A handle is held shut by this rocking catch, which a finger releases through a button. All positions are from the axis of its crosswise pin, 2 mm in diameter; y is towards the panel, z up, mm.

- Panel: steel, faces at y 13 and 14, with two windows 4 wide, 15 between centres, z −7 to −1. Catch on their upper edges.
- Button: back at y −10.5, with two 2 mm pegs, 8 apart, at z 0, to be staked.
- Spring: 4.5 outside, axis z 6, from a fixed seat at y 1; fitted length 10.5, force 12 N.
- Travel: 10°, the button rising. It must snap in by itself on closing.
- Pull on the closed handle: 106 N, which must not release it.
- Space: 19 wide; above z 4.9 only 7 wide, up to z 10.5.
- 20,000 a year, each used for years of swaps.

Two windows and one button suggest a U: a front web for the button and two legs reaching through the panel. It is stamped and folded from 1 mm low-carbon steel, 16.5 wide, then case-hardened 0.2 deep so the barbs do not wear on the panel's edge.

Each barb overlaps the window edge by 1.3 mm and bears almost level with the pin, so a pull has no lever to turn it out. Ten degrees at 14.45 mm drops the barb 2.5 mm, nearly twice what release needs. The nose slopes at about 40°, so closing pushes it down.

In the window each leg is 2.6 high. Half of 106 N, 2.35 mm off the leg's middle, gives about 130 MPa with the direct pull.

A tab 5.6 wide rises through the narrow space to the spring, with a half-sheared peg, 3 × 0.5, to centre the coil. Two 2.1 holes take the button's pegs.

CAD program (CadQuery, mm):

```python
"""Latch hook. The pin's axis runs along x at y = -13, z = 91; the hook's middle is at x = -20, and the panel's front at y = 0."""

import cadquery as cq

SHEET, BEND = 1, 0.8
WALL = 2.5
HANDLE_FRONT = -26
PARTING = HANDLE_FRONT + WALL
LATCH_X = -20
LATCH_Y = -13
LATCH_Z = 91
LATCH_PIN = (2, 24)
HOOK_WIDTH, HOOK_HEIGHT, BARB, PEG, PEG_PITCH = 16.5, 5, 1.3, 2, 8
WINDOW_Z = (84, 90)
SPRING_Z = 97
SPRING_PEG = (3, 0.5)

HOOK_PEG = (LATCH_X, PARTING + SHEET, SPRING_Z)


def across(y):
    """The x, z plane at y; it faces the front."""
    return cq.Workplane("XZ", origin=(0, y, 0))


def bent_block(width, front, radius):
    """A block from front to y = 7, with its two front corners rounded."""
    return (
        cq.Workplane("XY", origin=(LATCH_X, front, nose))
        .box(width, 7 - front, 2 * HOOK_HEIGHT, centered=(True, False, False))
        .edges("|Z and <Y")
        .fillet(radius)
    )


def spring_peg(body, at):
    """A half-sheared peg, and the pit behind it."""
    x, y, z = at
    peg = across(y).center(x, z).circle(SPRING_PEG[0] / 2).extrude(-SPRING_PEG[1])
    pit = across(y - SHEET).center(x, z).circle(SPRING_PEG[0] / 2).extrude(-SPRING_PEG[1])
    return body.union(peg).cut(pit)


low, high = LATCH_Z - HOOK_HEIGHT / 2, LATCH_Z + HOOK_HEIGHT / 2
catch, edge, nose = SHEET + 0.45, WINDOW_Z[1], WINDOW_Z[1] - 3

channel = bent_block(HOOK_WIDTH, PARTING, BEND + SHEET).cut(
    bent_block(HOOK_WIDTH - 2 * SHEET, PARTING + SHEET, BEND)
)

side = (
    cq.Workplane("YZ", origin=(LATCH_X, 0, 0))
    .polyline([
        (PARTING, low), (-11, low), (-7, nose), (6, nose), (6, nose + 1.1),
        (catch + 0.8, edge + BARB), (catch, edge + BARB),
        (catch, edge - 0.4), (-4, edge - 0.4), (-10, high), (PARTING, high),
    ])
    .close()
    .moveTo(LATCH_Y, LATCH_Z)
    .circle(LATCH_PIN[0] / 2 + 0.1)
    .extrude(HOOK_WIDTH, both=True)
    .edges("|X and >Y")
    .fillet(0.5)
)

# the spring's tab
tab_top = SPRING_Z + 2.7
tab = (
    across(PARTING)
    .center(LATCH_X, (LATCH_Z + tab_top) / 2)
    .rect(2 * 2.8, tab_top - LATCH_Z)
    .extrude(-SHEET)
    .edges("|Y")
    .fillet(0.5)
)

peg_holes = (
    across(PARTING)
    .center(LATCH_X, LATCH_Z)
    .pushPoints([(-PEG_PITCH / 2, 0), (PEG_PITCH / 2, 0)])
    .circle(PEG / 2 + 0.05)
    .extrude(-SHEET)
)

hook = channel.intersect(side).union(tab).cut(peg_holes)
result = spring_peg(hook, HOOK_PEG)
```
